Design the outer rotor ring of a small direct-drive motor. It joins the magnets to the shaft and closes their magnetic circuit. Heights count from the shaft's output face.

1. Shaft flange: aluminium, 38.44 mm across, from 0 to 3.5 mm high.
2. Magnets: a bonded ring of 14 neodymium poles, 38.35 mm outside and 36.4 mm inside, from 5 to 13 mm high. Their height must be set without a jig.
3. The fixed housing around it has a bore of 40.8 mm and a floor at 14.5 mm.
4. Peak torque is 0.25 N m, both ways, without play.
5. Damp outdoor air.
6. 600 pieces a year.

The ring has to carry magnetic flux, so it is steel; a free-cutting grade suits a thin turned part. Paint keeps rust off the outside. The bore is masked, since a coat there would upset the press fit and take up the magnets' 0.025 mm of room a side; a film of the magnets' adhesive covers what stays bare inside.

It is 40 mm outside, which leaves 0.4 mm to the housing all round, and 14 mm long, 0.5 mm short of the floor. The wall is 0.8 mm. The 38.4 mm bore is 0.04 mm under the flange, so it presses on and needs no screws. If the flange did not yield at all, the hoop stress would be 200,000 × 0.04 / 38.4 = 208 MPa. The grip then holds several N m, far above 0.25.

A rib 0.4 mm high inside, between 3.5 and 5 mm, does two jobs: the flange stops on its lower face and the magnets on its upper one. Chamfers at both mouths lead flange and magnets in.

The wall is too thin for the flux, and the brief leaves no room for one that is thick enough. A pole is π × 36.4 / 14 = 8.17 mm wide, and half its flux turns each way into the wall. At a mean of about 0.7 T in the air gap that asks for 0.7 × 8.17 / 2 / 0.8 = 3.6 T, and still 2.0 T if it spread over the ring's whole length. Steel saturates near 2 T, so flux leaks out and the motor gives less torque for its current. Even a ring that filled the housing's bore, with no gap at all, would have a wall of only 1.2 mm and 2.4 T in it.

The lead engineer has to choose before the ring is made. A wall of 1.8 mm brings the flux to 1.6 T, but the ring is then 42 mm outside. The housing's bore must grow to 42.8 mm and its outside by 2 mm, and so must the recess and the outside of any part that the housing sits in. All of them have to change together with the ring. The other way is to keep the 40 mm ring and accept the lower torque; how much is lost, and whether the motor still reaches its 0.25 N m, must then be measured on a first motor. I would enlarge the housing.

The part in OpenSCAD (millimetres):

```openscad
// Rotor bell. The rotor's back iron, pressed on the shaft's flange as far as its rib.

$fn = 192;

EDGE = 0.3;
stack = 7;
bell = 40;
skirt = 14;
BELL_WALL = 0.8;    // all that the housing leaves room for; the flux asks for 1.8
BELL_RIB = 0.4;
FLANGE_TOP = 3.5;
STATOR_TOP = 12.5;

magnet_low = STATOR_TOP - stack - 0.5;

module bell_section() {
    outer = bell / 2;
    inner = outer - BELL_WALL;
    polygon([
        [inner, EDGE], [inner + EDGE, 0],
        [outer, 0], [outer, skirt],
        [inner + EDGE, skirt], [inner, skirt - EDGE],
        [inner, magnet_low], [inner - BELL_RIB, magnet_low],
        [inner - BELL_RIB, FLANGE_TOP], [inner, FLANGE_TOP]
    ]);
}

rotate_extrude() bell_section();
```
